The rounded end of a kiosk's white counter carries the order terminal and a stop button, and people lean on its edge with up to 500 N. From the kiosk's centre, with y along it, the next counter piece ends at y = 588 mm, the surrounding skin has an inner radius of 815 mm about y = 785 at the top surface, and steel beams 20 mm below that surface, centred on y = 814 (40 wide) and y = 1,230 (60 wide), have 8 mm screw holes at x = ±500. A 120 × 60 mm column core rises at (0, 1,230), hidden by a 180 × 90 mm cover. The terminal takes M5 screws from below at (590, 930) and (590, 1,170) and its leads at (560, 1,050); the button takes them at (709, 874) and (761, 926), with leads at (735, 900). It is wiped down daily and warms by 30 K in the sun; 100 a year.

The customer should see no screws, so everything is fixed from below. Beam and surface levels leave 20 mm, and I rout the piece from white acrylic, which wipes clean and is white right through.

The worst lean is at the round end, 340 mm beyond the last beam: 500 × 0.34 = 170 N m. If only a quarter of the 1,190 mm net width works, that is 8.6 MPa, modest for acrylic.

Four blind M6 threads, 14.5 mm deep, take the beam screws. The tap drill goes 2 mm deeper and still leaves 3.5 mm under the surface, or about 2 mm at the drill's point. Terminal and button get 5.5 mm screw holes and 36 mm lead holes, which their cases cover.

The end's plan radius is 814.7 mm, because the ball-shaped skin is already closing in at the underside. The piece starts at y = 590, which leaves a 2 mm joint for growth. The core's opening is 132 × 72 mm: 6 mm clear all round, and still under the cover.

The model, in CadQuery:

```python
"""Far counter. x and y count from the kiosk's centre, z up from the counter's underside."""

from math import sqrt
import cadquery as cq

CAPSULE_R = 820
STRAIGHT = 785  # half of the cylindrical part
SHELL = 5
BOND = 0.05
INNER_R = CAPSULE_R - SHELL - BOND
COUNTER_T = 20
DECK_SEAM = 590
COUNTER_THREAD = 14.5
COLUMN_Y = 1230
TUBE = 40
BEAM_BOLT = 500
CORE_W = 120
CORE_D = 60
RIB_T = 18
RIB_OFFSET = (TUBE + RIB_T) / 2
SEAM_BEAM = STRAIGHT + RIB_OFFSET
SCREEN_AT, STOP_AT = (590, 1050), (735, 900)  # order terminal and stop button
DECK_WAYS = [(560, 1050), STOP_AT]
STATIONS = {  # place and screws
    "Order terminal": (SCREEN_AT, ((0, -120), (0, 120))),
    "Stop station": (STOP_AT, ((-26, -26), (26, 26))),
}
PITCH = {3: 0.5, 4: 0.7, 5: 0.8, 6: 1, 8: 1.25}
CLEAR = {3: 3.4, 4: 4.5, 5: 5.5, 6: 6.6, 8: 9}


def drill(body, places, d, depth):
    holes = cq.Workplane("XY").pushPoints(places).circle(d / 2).extrude(depth)
    return body.cut(holes)


def tap(body, places, m, depth):
    """Blind threads, with the tap drill two pitches deeper."""
    body = drill(body, places, m, depth)
    return drill(body, places, round(m - PITCH[m], 1), depth + 2 * PITCH[m])


def deck_width(t):
    return 2 * sqrt(INNER_R ** 2 - t ** 2)


def end_deck(t):
    """The counter's round end, with the hole for the column's core."""
    r = deck_width(t) / 2
    core = (
        cq.Workplane("XY")
        .center(0, COLUMN_Y)
        .rect(CORE_W + 12, CORE_D + 12)
        .extrude(t)
        .edges("|Z")
        .fillet(8)
    )
    return (
        cq.Workplane("XY")
        .moveTo(-r, DECK_SEAM)
        .lineTo(r, DECK_SEAM)
        .lineTo(r, STRAIGHT)
        .threePointArc((0, STRAIGHT + r), (-r, STRAIGHT))
        .close()
        .extrude(t)
        .cut(core)
    )


def deck_bolts(beams):
    return [(s * BEAM_BOLT, y) for s in (-1, 1) for y in beams]


def station_screws(name):
    (x, y), screws = STATIONS[name]
    return [(x + dx, y + dy) for dx, dy in screws]


top = end_deck(COUNTER_T)
top = tap(top, deck_bolts((SEAM_BEAM, COLUMN_Y)), 6, COUNTER_THREAD)
top = drill(top, DECK_WAYS, 36, COUNTER_T)
top = drill(top, station_screws("Order terminal") + station_screws("Stop station"), CLEAR[5], COUNTER_T)

result = top
```
